- Job: hold a small photoelectric sensor square to the upright end plate of a cart, looking straight ahead.
- Sensor: 70 g, 18 mm wide and 50 mm tall. Its body runs from 8 to 58 mm out from the plate, with M4 threads in its side at 22 and 48 mm, at mid-height.
- Plate: two tapped M4 holes, 24 mm to one side of the sensor's middle, 14 mm above and below it. A 12 mm cable hole lies 12 mm below the middle, on the sensor's centre line.
- A hood with inner walls 32 mm to each side of the middle goes on afterwards.
- The cart shakes on rough concrete, in dust and oil mist.
- Quantity: 120 a year.

A plain L, folded once, joins the plate's screws to the sensor's side. The upright lies against the sensor, 9 mm from its middle, and is 58 mm long, so it backs the sensor up to its front. The foot turns away from the sensor. That leaves the cable hole free and puts the plate screws where a driver reaches them before the hood goes on.

The foot is 22 mm long and ends 31 mm from the middle, 1 mm inside the hood. Its holes are 15 mm from the sensor's face. At 44 mm high, the bracket spans both plate screws and stays shorter than the sensor.

Sheet of 2 mm DC01 is stiff enough for 70 g, and the 4.5 mm holes leave a little play for aiming. It is laser-cut and zinc plated.

The part in OpenSCAD (millimetres):

```openscad
// Sensor bracket. The foot runs along x from the face that the sensor lies on.
// z runs out from the plate; the height lies along y, with the sensor's middle at y = 0.

$fn = 96;

sheet_t = 2;
bend_r = 2;
sensor_w = 18;
sensor_front = 58;
sensor_screws = [22, 48];
bracket_foot = 22;
bracket_h = 44;
bracket_screw_x = -24;
bracket_pitch = 28;
clear_m4 = 4.5;

bracket_gauge = -sensor_w / 2 - bracket_screw_x;

module rounded_rectangle(size, r) {
    translate([r, r])
        offset(r = r)
            square([size[0] - 2 * r, size[1] - 2 * r]);
}

// A bent L with its outer corner at the origin.
module l_section(along, up, thick, radius) {
    intersection() {
        difference() {
            rounded_rectangle([2 * along, 2 * up], radius + thick);
            translate([thick, thick])
                rounded_rectangle([2 * (along - thick), 2 * (up - thick)], radius);
        }
        square([along, up]);
    }
}

module screw_hole() {
    cylinder(d = clear_m4, h = 4 * sheet_t, center = true);
}

module bracket() {
    difference() {
        rotate([90, 0, 0])
            linear_extrude(height = bracket_h, center = true)
                l_section(bracket_foot, sensor_front, sheet_t, bend_r);
        for (k = [-1, 1])
            translate([bracket_gauge, k * bracket_pitch / 2, 0])
                screw_hole();
        for (z = sensor_screws)
            translate([0, 0, z])
                rotate([90, 0, 90])
                    screw_hole();
    }
}

bracket();
```
